Above the ball joint of a toy rover's mast, a cross axle 4.78 mm across with 1.8 mm ribs is bare for 16.2 mm. Four equal rings should fill that length and look like a stack of insulators. They are pushed on by hand, facing alternate ways, and must not slide or spin. When the mast is folded down it comes to rest with one of them on a flat beam. That makes 120,000 rings a year.

Four rings in 16.2 mm leave 4.05 mm each, so a ring is 3.9 mm high. The cross hole runs right through. It clears the axle except at one arm, 4.72 mm across, which pinches it and keeps the ring in place.

For the look of an insulator the ring swells from a 7.2 mm hub to a 10.8 mm rim. One face is a plain cone. The other has a raised lip with a shallow cup round the hub. Turned alternately, the rings stand cone to cone and cup to cup.

The rim has a flat land 1 mm wide, so the folded mast rests on a band and not on a sharp edge.

ABS takes a bright colour and a clean surface. Both faces fall away from the rim, so a simple two-part mould opens there. The gate sits on the rim too.

The model, in CadQuery:

```python
"""Collar ring. A cone on one face, a cup round the hub on the other."""

import cadquery as cq

PITCH = 8
THIN_T = 3.9
CROSS, CROSS_RIB, CROSS_GRIP = 4.84, 1.86, 4.72  # a cross hole clears its axle but for the ends of one arm, which pinch it: about 25 N to push
RING_D, RING_ROOT, RING_LAND, RING_LIP, RING_CUP = 10.8, 7.2, 1, (5, 1.2), (4.3, 0.5)  # lip and cup: radius, z


def turned(points):
    """The solid that an outline of (radius, z) sweeps about z."""
    return cq.Workplane("XZ").polyline(points).close().revolve(360, (0, 0, 0), (0, 1, 0))


def cross(low, high, across=CROSS, rib=CROSS_RIB):
    """A cross hole from z = low to high; its arm along x is the one that grips."""
    plane = cq.Workplane("XY", origin=(0, 0, low))
    height = high - low
    grip = plane.rect(2 * across, rib).extrude(height).intersect(plane.circle(CROSS_GRIP / 2).extrude(height))
    clear = plane.rect(rib, 2 * across).extrude(height).intersect(plane.circle(across / 2).extrude(height))
    return grip.union(clear)


half, hub, cup_z = THIN_T / 2, RING_ROOT / 2, RING_CUP[1]
result = turned([(0, -half), (hub, -half), (RING_D / 2, -RING_LAND / 2), (RING_D / 2, RING_LAND / 2), RING_LIP, (RING_LIP[0] - 0.4, RING_LIP[1]), RING_CUP,
                 (hub, cup_z), (hub - 0.2, half), (0, half)]).cut(cross(-PITCH, PITCH))
```
